We need 300 upper rear covers a year for a floor robot. Datum: floor under its middle; x forward, y left, z up, mm.

- Outline: rear face at x −465, y ±238; corners run to x −298, y ±424. Seams at z 357 and 939.
- A removable service panel, 244 wide and centred, rises to z 525, its top corners cut by 43.
- The manual drain hose, 38 thick with a 44 cuff, hangs upright at y 234 up to z 690. Its clip, screwed on at z 634, holds the hose's axis 29 off the clip's seat. The cuff may stand 15 proud of the rear face at most.
- The tank inside ends at x −350.
- Corner lamps need a 6 mm lead hole each, z 911, 18 round the corner.
- Fixings: six steel brackets, bonded inside the cover, stand on the frame's plates, two at z 392 and four at z 918.

Warm air must get out near the top, and splashes mustn't get in.

The hose decides the form. Its clip needs 29 mm from seat to axis, and the cuff adds 22 mm, so a channel 41 mm deep leaves the cuff 10 mm proud. The channel's floor is 52 mm wide and stays 70 mm clear of the tank. The right side has a similar channel, 33 mm deep.

Near the top a shallow scoop sinks to 14 mm. Its upper bevel faces back and down, and there an 84 x 7 mm slot lets warm air out while drips fall past it. A splash from behind or below would still get in through the bare slot: it is cut straight forward, so its full 7 mm height lies open. So a guard of 3 mm ABS is bonded inside round the slot's foot and ends: 100 mm long, 15 mm in front of the slot and up to z 890, with its top turned back to 4 mm from the rear wall. Inside, the slot's upper edge lies 4.4 mm in front of that wall, so a splash from straight below meets the turned top too. The air passes through that gap, 94 x 4 mm or two thirds of the slot's area, and the water runs down the guard's sloping floor and back out of the slot.

Pressure forming in 3 mm ABS suits this size at 300 a year. The sheet is pulled rearward, so the channel's sides slope, and the creases are rounded in the recesses and broken on the inner skin. The outer ridges are drawn sharp; the mould needs a 1 mm radius there. The model still lacks this radius and the six brackets. The service opening is routed with a 1.5 mm gap round the panel. The lamp leads' holes and one 5 mm hole for the clip's threaded insert are drilled, and the cover is painted.

The part in build123d (millimetres):

```python
"""Rear shell."""

import math
from functools import cache
from build123d import *

WALL = 3  # formed ABS
SEAM = 1.5
SIDE_X, SIDE_Y = 298, 424
FRONT_X, FRONT_Y = 463, 259
REAR_X, REAR_Y = -465, 238
BELT_Z = 357
SHOULDER_Z = 939
TAIL_Z = 165
HEM_H, HEM_IN = 14, 5
TRIM_R = 3.5  # the router's corner radius
REACH = 1500
VENT_SLOT = (84, 7)
GUARD_X, GUARD_Y, GUARD_Z, GUARD_GAP = -434, 47, (868, 875, 887), 4  # the guard's inside: front, half length, floor from back to front and top; and the air's gap
TAIL_SCOOP, TAIL_SCOOP_Z, TAIL_SCOOP_DEPTH, TAIL_SCOOP_BEVEL = (186, 50), (652, 880), 14, 11
CHANNEL = [(161.5, 325.5), (208, 372), (208, 728), (234, 752), (260, 728), (260, 372), (166, 278)]
CHANNEL_END = [(50, 278), (36, 292), (36, 312), (50, 325.5)]
CHANNEL_DEPTH, CHANNEL_SLOPE = (41, 33), (0.33, 0.42)
SERVICE_Y, SERVICE_Z, SERVICE_CORNER = 122, 525, 43
INSERT_D = 5
LAMP_LEADS = (207, 926, 18, 911)
SHARP, BLEND_R = 20, 3  # degrees from which a crease is rounded, and the radius in the deep recesses
REAR_CREASES = (5.7, 2.4)
REAR = Plane((0, 0, 0), (0, -1, 0), (-1, 0, 0))
RIGHT = Plane.XZ
TOP = Plane.XY


def upright(at, out):
    """The plane of a wall through the point at, with z up and its normal along out."""
    return Plane((*at, 0), Vector(0, 0, 1).cross(Vector(out)), out)


def about_x(half):
    """An outline in plan, from its left half."""
    return [*half, *((x, -y) for x, y in reversed(half))]


def about_z(half):
    """An outline seen from the front or rear, from one half."""
    return [*half, *((-y, z) for y, z in reversed(half))]


def corners(u0, v0, u1, v1):
    return [(u0, v0), (u1, v0), (u1, v1), (u0, v1)]


def spread(outline, by):
    """The outline grown by that much, with mitred corners."""
    points = [Vector(p) for p in outline]
    turn = math.copysign(1, sum(a.cross(b).Z for a, b in zip(points, points[1:] + points[:1])))
    normals = [(b - a).normalized().cross(Vector(0, 0, turn)) for a, b in zip(points, points[1:] + points[:1])]
    grown = [p + (m + n) * (by / (1 + m.dot(n))) for p, m, n in zip(points, normals[-1:] + normals, normals)]
    return [(p.X, p.Y) for p in grown]


def sewn(loops):
    faces = [Face(Wire.make_polygon(loop)) for loop in loops]
    solid = Solid(Shell(faces))
    return solid if solid.volume > 0 else Solid(Shell([-face for face in faces]))


def tiered(plane, outline, tiers, grow=0):
    """A faceted body over an outline: tiers are (height, how far the outline is spread there). grow moves every face outward."""
    section = spread([(tiers[0][0], -REACH), *tiers, (tiers[-1][0], -REACH)], grow)[1:-1]
    rings = [[plane.from_local_coords((u, v, h)) for u, v in spread(outline, by)] for h, by in section]
    sides = [[a[k - 1], a[k], b[k], b[k - 1]] for a, b in zip(rings, rings[1:]) for k in range(len(outline))]
    return sewn([rings[0], rings[-1], *sides])


def faceted(facets, inside, grow=0):
    """The convex body round the point inside, bounded by planes through three corners each. grow moves every face outward."""
    planes = [(Vector(n) * s, REACH) for n in ((1, 0, 0), (0, 1, 0), (0, 0, 1)) for s in (1, -1)]
    for a, b, c in ([Vector(p) for p in facet] for facet in facets):
        n = (b - a).cross(c - a).normalized()
        n = -n if n.dot(Vector(inside) - a) > 0 else n
        if all((n - m).length > 1e-6 or d == REACH for m, d in planes):
            planes.append((n, n.dot(a) + grow))
    loops = []
    for n, d in planes:
        loop = [Plane(n * d, z_dir=n).from_local_coords(p) for p in corners(-4 * REACH, -4 * REACH, 4 * REACH, 4 * REACH)]
        for m, e in planes:
            if m is not n:
                ends = [(p, m.dot(p) - e) for p in loop]
                loop = [q for (a, s), (b, t) in zip(ends, ends[1:] + ends[:1]) for q in [a] * (s <= 1e-7) + ([a + (b - a) * (s / (s - t))] if min(s, t) < -1e-7 and max(s, t) > 1e-7 else [])]
        loops += [loop] * (len(loop) > 2)
    return sewn(loops)


def slab(x0, x1, y0, y1, z0, z1):
    return Solid.make_box(x1 - x0, y1 - y0, z1 - z0, Plane((x0, y0, z0)))


def rounded(outline, r=TRIM_R):
    face = Face(Wire.make_polygon(outline))
    face = face if face.normal_at().Z > 0 else Face(Wire.make_polygon(outline[::-1]))
    return face.fillet_2d(r, face.vertices()) if r else face


def window(plane, outline, r=TRIM_R):
    """A router's cut: all that lies over this outline on the plane is removed."""
    return plane * rounded(outline, r)


def hole(plane, at, d):
    return plane * Face(Wire.make_circle(d / 2, Plane((*at, 0))))


def oval(plane, at, length, width, angle=0):
    with BuildSketch(mode=Mode.PRIVATE) as sketch:
        SlotOverall(length, width)
    return plane * (Location((*at, 0), angle) * sketch.face())


def largest(shape):
    return shape.solids().sort_by(SortBy.VOLUME)[-1]


def creases_of(solid, convex):
    """The convex or the hollow edges at which the surface turns by more than SHARP, each with its two normals."""
    sides = {}
    for face in solid.faces():
        for edge in face.edges():
            sides.setdefault(edge, []).append(face)
    for edge, (a, b) in sides.items():
        m, n, middle = a.normal_at(), b.normal_at(), edge @ 0.5
        if SHARP < m.get_angle(n) < 150 and 3 < edge.length < REACH and max(abs(middle.X), abs(middle.Y)) < 500 and middle.Z < 1100:
            if a.is_inside(middle - (n - m * m.dot(n)).normalized() * 0.05, 0.01) == convex:
                yield edge, m, n


def broken(solid, radius, convex=True, over=0):
    """The body with its convex or its hollow creases chamfered, as deep as a round of that radius would go, and so far over their ends."""
    strips = []
    for edge, m, n in creases_of(solid, convex):
        half = math.radians(m.get_angle(n)) / 2
        depth = min(radius * (1 / math.cos(half) - 1), 2.5)
        wide, across = depth / math.tan(half) + 0.3, Plane(edge @ 0.5, edge % 0.5, (m + n) * (1 if convex else -1))
        strips += [across * slab(-edge.length / 2 - over, edge.length / 2 + over, -wide, wide, -depth, 0.3)] * (depth > 0.17)
    return largest(solid.cut(*strips) if convex else solid.fuse(*strips)) if strips else solid


def blended(solid, inset, ridge, convex=True, over=0):
    """A recess's cutter with its edges rounded, or a body with its hollow creases filled; on the inner skin they are broken."""
    solid = largest(solid)
    return broken(solid, ridge, convex, over) if inset else solid.fillet(BLEND_R, [edge for edge, _, _ in creases_of(solid, convex)])


PLAN = about_x([(FRONT_X, FRONT_Y), (SIDE_X, SIDE_Y), (-SIDE_X, SIDE_Y), (REAR_X, REAR_Y)])
BACK = REAR.offset(-REAR_X)
SERVICE = about_z([(SERVICE_Y, 100), (SERVICE_Y, SERVICE_Z - SERVICE_CORNER), (SERVICE_Y - SERVICE_CORNER, SERVICE_Z)])
TAIL_VENT = (0, TAIL_SCOOP_Z[1] - TAIL_SCOOP_BEVEL / 2)


def scoop(plane, mouth, floor, grow):
    """A recess whose floor rises to the wall along the line from mouth[0] to mouth[-1]; floor gives the deep corners between."""
    mouth, floor = [plane.from_local_coords(p) for p in mouth], [plane.from_local_coords(p) for p in floor]
    facets = [[mouth[0], mouth[-1], floor[0]], [mouth[0], mouth[1], floor[0]], [mouth[1], mouth[2], floor[0]], [mouth[2], mouth[3], floor[1]]]
    lid = [p + plane.z_dir * 30 for p in mouth[:3]]
    return faceted([*facets, lid], sum(mouth[1:], mouth[0]) / 4, grow)


@cache
def rear_form(inset):
    """The rear of the body, with its scoop and the two channels; the left one holds the drain hose."""
    (y0, y1), (z0, z1) = TAIL_SCOOP, TAIL_SCOOP_Z
    floor = [(s * (y1 - 4), z1 - TAIL_SCOOP_BEVEL, -TAIL_SCOOP_DEPTH) for s in (1, -1)]
    channels = [(-y, z) for y, z in CHANNEL + CHANNEL_END], CHANNEL + [(SERVICE_Y + 16, CHANNEL[-1][1]), (SERVICE_Y + 16, CHANNEL[0][1])]
    with BuildPart() as rear:
        add(tiered(TOP, PLAN, [(TAIL_Z - 3 * HEM_H, -4 * HEM_IN), (TAIL_Z + HEM_H, 0), (1050, 0)], -inset))
        add(blended(scoop(BACK, about_z([(y0, z0), (y1, z1)]), floor, inset), inset, REAR_CREASES[0]), mode=Mode.SUBTRACT)
        for outline, depth, slope in zip(channels, CHANNEL_DEPTH, CHANNEL_SLOPE):
            add(blended(tiered(BACK, outline, [(-depth, 0), (12, (depth + 12) * slope)], inset), inset, REAR_CREASES[0]), mode=Mode.SUBTRACT)
    return rear.part


def tail_plane(side):
    """The plane of a rear corner; u runs from the rear edge, forward on the right and back on the left."""
    return upright((REAR_X, side * REAR_Y), (REAR_Y - SIDE_Y, side * (-REAR_X - SIDE_X), 0))


def slot_guard():
    """A box bonded in front of the slot, open toward the wall; its floor slopes, so that water runs back out."""
    (z0, z1, z2), back, tip = GUARD_Z, REAR_X - 5, REAR_X + WALL + GUARD_GAP
    box, ends = [(back, z0), (GUARD_X, z1), (GUARD_X, z2), (back, z2)], [(-GUARD_Y, 0), (GUARD_Y, 0)]
    hollow = [*box[:3], (tip, z2), (tip, z2 + 2 * WALL), (back, z2 + 2 * WALL)]
    return tiered(RIGHT, box, ends, WALL) - tiered(RIGHT, hollow, ends)


def rear_cuts():
    deep = REAR.offset(290)
    return [
        window(deep, spread(SERVICE, SEAM)),
        oval(BACK.offset(-TAIL_SCOOP_DEPTH - WALL), TAIL_VENT, *VENT_SLOT),  # from inside the guard, whose front stays whole
        *(hole(tail_plane(s).offset(-8), (-s * LAMP_LEADS[2], LAMP_LEADS[3]), 6) for s in (1, -1)),
        hole(deep, (-234, 634), INSERT_D),
    ]


REAR_BLANK = slab(-600, -SIDE_X - SEAM / 2, -500, 500, BELT_Z + SEAM / 2, SHOULDER_Z - SEAM)
form = rear_form
cuts = rear_cuts()
blank = REAR_BLANK
valley = REAR_CREASES[1]

with BuildPart() as cover:
    add(form(0) & blank)
    add(largest(broken(largest(form(WALL)), valley) - slot_guard()), mode=Mode.SUBTRACT)  # the guard is left standing on the wall
    for cut in cuts:
        extrude(cut, amount=REACH, mode=Mode.SUBTRACT)

result = largest(cover.part)
```
